The welding head's column hangs in front of a bridge and runs sideways on rails. This part keeps the column's foot from swinging: it passes under a beam and ties the column to a carriage behind.

Datum: the column's flat rear face (y = 0, running backward) and the beam's underside (z = 0). The carriage's hanger has a flat front face at y = 110 mm. The beam lies between y = 42 and 82 and must not be touched. Column and hanger each have two clearance holes for M5 screws, 18 mm apart, at z = −7.

Battery packs slide underneath, so stay above z = −20. The tie carries 100 N fore and aft, and in the worst case 150 N up or down at one end. One per machine, 200 a year.

Stiffness and two parallel end faces are what this tie needs, because any error in length tilts the column. A solid aluminium block, milled to 110 mm between its ends, gives both.

It is 12 mm thick and lies 1 mm below the beam. Its underside is then at z = −13, which leaves the packs 7 mm more than asked. The width of 40 mm puts 11 mm of metal outside each screw's centre.

If the full 150 N bent it as a cantilever, the stress would be 150 × 110 / 960 = 17 MPa, very little for 6061-T6.

Each end has two M5 threads, 11 mm deep at full thread, on the plate's mid-plane. The two ends are alike, so one drill jig serves both and the plate can't be fitted the wrong way round.

The model, in CadQuery:

```python
"""Steady plate."""

import cadquery as cq

PITCH = {2: 0.4, 2.5: 0.45, 3: 0.5, 4: 0.7, 5: 0.8, 6: 1, 8: 1.25, 12: 1.75}  # ISO 261 coarse
POINT = 0.3  # height of a drill's point over its diameter
RUN_OUT = 3  # pitches of core hole below a blind thread

PROFILE = 40
HALF = PROFILE / 2
FRONT_POST_Y = 450
BEAM_FRONT, BEAM_REAR = FRONT_POST_Y - HALF, FRONT_POST_Y + HALF
MID_BEAM_Y = BEAM_REAR + HALF
MID_BEAM_REAR = MID_BEAM_Y + HALF
X_BLOCK_H = 28
BACK_PLATE_REAR = BEAM_FRONT - 2

# under the middle beam
WIDTH = 2 * 20
LENGTH = MID_BEAM_REAR + X_BLOCK_H - BACK_PLATE_REAR
THICK = 13 - 1
STEADY_SCREWS = [(-9, THICK / 2), (9, THICK / 2)]


def tapped(d, depth):
    """A blind tapped hole with its mouth at the origin, running along +y."""
    core = d - PITCH[d]
    tip = depth + RUN_OUT * PITCH[d]
    return (
        cq.Workplane("XY")
        .polyline([
            (0, 0),
            (d / 2, 0),
            (d / 2, depth),
            (core / 2, depth),
            (core / 2, tip),
            (0, tip + POINT * core),
        ])
        .close()
        .revolve(360, (0, 0, 0), (0, 1, 0))
    )


result = cq.Workplane("XY").box(WIDTH, LENGTH, THICK, centered=(True, True, False))

for x, z in STEADY_SCREWS:
    hole = tapped(5, 11).translate((x, -LENGTH / 2, z))
    result = result.cut(hole).cut(hole.mirror("XZ"))
```
